A robot arm's shoulder joint is bolted together through an opening in the side of the cast arm. We need the lid for that opening. Take the joint's axis on the flat seat as datum, with X pointing away from the arm's neck.
- The opening is egg-shaped, from X = −38 to +33 mm and about 68 mm wide, narrower towards the neck.
- Around it the arm's surface is domed. The lid should carry that surface on, up to 10 mm above the seat in the middle.
- Three M2 threads, 5 mm deep, in the seat at 28 mm radius: one on +X, the others at ±120°.
- Wires cross the middle and rise 3 mm above the seat. They leave towards the neck through a channel 14 mm wide, which breaks the seat and the opening's wall up to about 4 mm below the arm's surface.
- People lean on it and wipe it down. It must keep out splashes (IP54) and come off for service with a small key.
- 1,000 a year.

A domed, thin-walled lid at 1,000 a year suits injection moulding, and ABS takes knocks and wiping. The wall is 2 mm, which leaves about 8 mm inside over the middle, well above the wires.

The outside follows the arm's own curve. The skirt stays 1 mm inside the opening all round, which leaves a gap for a strip of soft foam as the seal and takes up the casting's scatter. The strip goes in the top 2 mm of the gap, where the opening's wall is whole even over the wires' channel. All upright faces except the short screw holes have 1.5° of draft.

The screws stand in deep counterbores, so that short M2 screws reach the seat: 2 mm of plastic lies under each head, and the holes are 2.4 mm. Splashes that gather in a counterbore would creep through its hole into the arm, so a rubber sealing washer, 2 x 4 x 0.5 mm, goes under each head. An M2 x 6 screw then still has 3.5 mm of thread in the seat. Each counterbore has a boss 7.5 mm wide that runs outward into the skirt. A free-standing post would be harder to fill and easier to snap.

The part in FreeCAD (millimetres):

```python
"""Shoulder cap."""

import math
import FreeCAD as App
import Part
from FreeCAD import Vector

SEAMS = (138, 16, 152, 16, 128, 13.5, 115.5)  # along each axis: from the foot, the middle plane or the pitch axis before
CLEAR = {2: 2.2, 2.5: 2.7, 3: 3.2, 4: 4.3, 5: 5.3, 6: 6.6}
HEAD = {2: 3.8, 2.5: 4.5, 3: 5.5, 4: 7, 5: 8.5}  # ISO 4762


class LARGE:
    """One size of joint module. Its axis is Z, the shells' seam is at 0, and the output faces up."""
    shell = 82


class MEDIUM:
    """One size of joint module. Its axis is Z, the shells' seam is at 0, and the output faces up."""
    shell, row, band = 70, 6, 7
    band_end = row + band / 2


class UPPER_ARM:
    """A casting between a pitch joint and a roll joint. Its drum lies about X and opens toward +X; its collar is at the foot of Z.
    front, back and side give the neck's outlines: where each leaves the collar's circle, and the (z, value) that it runs to."""
    r, R = LARGE.shell / 2, MEDIUM.shell / 2
    length, depth, dome, edge, blend = SEAMS[2], 46, 6, (13, 13), 20
    lip = -SEAMS[1]
    mouth = lip + 6
    foot = MEDIUM.band_end - length
    front = [(-88, R), (-44, -18)]
    back = [(-100, -R), (-12, -depth)]
    side = [(-91, R), (-52, 30), (0, 38)]
    lead = 4
    cap, seat = (33, -38, 34, 0.12), 36
    cap_r, cap_angles = 28, (0, 120, -120)


CAP_WALL = 2
CAP_GAP = 1
CAP_DRAFT = 1.5
CAP_M = 2
CAP_BOSS = 7.5


def spaced(count, start=0.0):
    return [(k + start) * 360 / count for k in range(count)]


def on_circle(d, angles):
    """Places on a bolt circle, their Z pointing out of the face."""
    out = App.Placement(Vector(d / 2, 0, 0), App.Rotation())
    return [App.Placement(Vector(0, 0, 0), App.Rotation(Vector(0, 0, 1), a)) * out for a in angles]


def eased(keys, z):
    """A side line through keys (z, value), joined by S-curves."""
    return keys[0][1] + sum((q - p) * (1 - math.cos(math.pi * min(max((z - a) / (b - a), 0), 1))) / 2 for (a, p), (b, q) in zip(keys, keys[1:]))


def off_barrel(s, x, y, z):
    """A drum about X with a domed end, whose edge radius grows toward the neck."""
    rho, edge = math.hypot(y, z), eased([(-s.r, s.edge[1]), (s.r / 2, s.edge[0])], z)
    a, b = rho - s.r + edge, s.dome * (rho / s.r) ** 2 - s.depth + edge - x
    return math.hypot(max(a, 0), max(b, 0)) + min(max(a, b), 0) - edge


def off_neck(s, x, y, z):
    """Ellipses along Z between the front, back and side lines."""
    front, back, top = eased(s.front, z), eased(s.back, z), s.back[-1][0]
    return math.hypot((2 * x - front - back) / (front - back), y / eased(s.side, z), max(z - top, 0) / (0.8 * s.r - top)) - 1


def slope(off, s, p, step=0.02):
    """How far p lies outside a surface, and that surface's normal."""
    here = off(s, *p)
    rise = [(off(s, *(v + step * (i == k) for i, v in enumerate(p))) - here) / step for k in range(3)]
    steep = math.hypot(*rise) + 1e-9
    return here / steep, [v / steep for v in rise]


def off_skin(s, *p):
    """Barrel and neck, with a rolling fillet between them that runs out at the barrel's lip."""
    (a, na), (b, nb) = slope(off_barrel, s, p), slope(off_neck, s, p)
    reach = s.blend * math.tanh(max(s.lip - p[0], 0) / s.blend) * (1 - max(sum(u * v for u, v in zip(na, nb)), 0)) + 1e-6
    return min(a, b) - max(reach - abs(a - b), 0) ** 2 / 4 / reach


def side_line(s, way, start, step=0.1):
    """The front (way = 1) or back outline in the middle plane, from the collar (0) to the mouth (1)."""
    points = [Vector(way * s.R, 0, start)]
    while points[-1].x < s.mouth or points[-1].z < -s.r - 1:
        off, n = slope(off_skin, s, tuple(points[-1]))
        points.append(points[-1] - Vector(n[0], 0, n[2]) * off + Vector(-n[2], 0, n[0]) * way * step)
    points[-1] = Vector(s.mouth, 0, -way * s.r)
    return lambda t: points[round(t * (len(points) - 1))]


def sections(s, count=34, around=20):
    """Half rows of points that fan from the round collar to the barrel's round mouth."""
    def reach(centre, way):
        far = next(k for k in range(4, 99) if off_skin(s, *(centre + way * k)) > 0)
        for k in range(1, 12):
            far += (-1 if off_skin(s, *(centre + way * far)) > 0 else 1) / 2 ** k
        return far

    start = min(s.front[0][0], s.back[0][0], s.side[0][0])
    plain = round((start - s.foot) / 7)
    front, back = side_line(s, 1, start), side_line(s, -1, start)
    chords = [(Vector(s.R, 0, z), Vector(-s.R, 0, z)) for z in (s.foot + (start - s.foot) * k / plain for k in range(plain))]
    chords += [(front(0.2 * t + 0.8 * (1 - (1 - t) ** s.lead)), back(t)) for t in (k / count for k in range(count + 1))]
    rows = []
    for a, b in chords:
        centre = (a + b) * 0.5
        across = Vector(0, reach(centre, Vector(0, 1, 0)), 0)
        ways = [((a - centre) * math.cos(t) + across * math.sin(t)).normalize() for t in (math.pi * k / around for k in range(around + 1))]
        rows.append([centre + way * reach(centre, way) for way in ways])
    return rows


def closed_spline(points):
    curve = Part.BSplineCurve()
    curve.interpolate(Points=points, PeriodicFlag=True, Parameters=[float(k) for k in range(len(points) + 1)])
    return Part.Wire([curve.toShape()])


def sculpted(s, wall=0.0):
    """A link's outer body as one loft; with a wall, the room inside it."""
    rows = sections(s)

    def normal(i, p):
        if i == 0:
            return Vector(p.x, p.y, 0).normalize()
        if i == len(rows) - 1:
            return Vector(0, p.y, p.z).normalize()
        return Vector(*slope(off_skin, s, tuple(p))[1]).normalize()

    if wall:
        rows = [[p - normal(i, p) * wall for p in row] for i, row in enumerate(rows)]
    for pull in (0.5, -0.5) * 2:  # fairing, which keeps the size
        rows[1:-1] = [[q + ((p + r) * 0.5 - q) * pull for p, q, r in zip(*three)] for three in zip(rows, rows[1:], rows[2:])]
    wires = []
    for row in rows:
        loop = row + [Vector(p.x, -p.y, p.z) for p in row[-2:0:-1]]
        loop = loop[-7:] + loop[:-7]  # the surface closes away from the parting line
        wires.append(closed_spline(loop))
    return Part.makeLoft(wires, True, False, False, 8)


def cap_at(s):
    """The cap's seat in an offset link: Z points outward, X away from the neck."""
    return App.Placement(Vector(-s.seat, 0, 0), App.Rotation(Vector(0, 1, 0), -90))


def egg(s, less=0.0, z=0.0):
    """The cap's outline, narrower toward the neck."""
    far, near, half, taper = s.cap
    turns = [math.radians(a) for a in spaced(24, 0.5)]
    return closed_spline([Vector((far + near) / 2 + ((far - near) / 2 - less) * math.cos(t),
                                 (half * (1 + taper * math.cos(t)) - less) * math.sin(t), z) for t in turns])


def egg_prism(s, less=0.0, draft=0.0, foot=0.0, top=15):
    return Part.makeLoft([egg(s, less + z * math.tan(math.radians(draft)), z) for z in (foot, top)], True, True)


def cap_bodies(s):
    """A cap's outside, its hollow, and the screws' counterbores and holes."""
    home, lean = cap_at(s).inverse().toMatrix(), math.tan(math.radians(CAP_DRAFT))
    places = [p.toMatrix() for p in on_circle(2 * s.cap_r, s.cap_angles)]
    outside = sculpted(s).transformed(home).common(egg_prism(s, CAP_GAP, CAP_DRAFT))

    low, high = CAP_BOSS / 2, CAP_BOSS / 2 + 16 * lean
    nose = Part.makeCone(low, high, 16, Vector(0, 0, -1), Vector(0, 0, 1), 180).rotated(Vector(0, 0, 0), Vector(0, 0, 1), 90)
    profile = Part.makePolygon([Vector(0, -low, -1), Vector(0, low, -1), Vector(0, high, 15), Vector(0, -high, 15), Vector(0, -low, -1)])
    boss = nose.fuse(Part.Face(profile).extrude(Vector(10, 0, 0))).removeSplitter()  # runs out into the wall

    hollow = sculpted(s, CAP_WALL).transformed(home).common(egg_prism(s, CAP_GAP + CAP_WALL, CAP_DRAFT, -0.5))
    hollow = hollow.cut([boss.transformed(p) for p in places])

    head, hole = HEAD[CAP_M] / 2 + 0.2, CLEAR[CAP_M] / 2 + 0.1
    sink = Part.makeCylinder(hole, CAP_WALL).fuse(Part.makeCone(head, head + 13 * lean, 13, Vector(0, 0, CAP_WALL)))
    return outside, hollow, [sink.transformed(p) for p in places]


s = UPPER_ARM

outside, hollow, sinks = cap_bodies(s)
cap = outside.cut(hollow).cut(sinks).removeSplitter()

result = cap
Part.show(result)
```
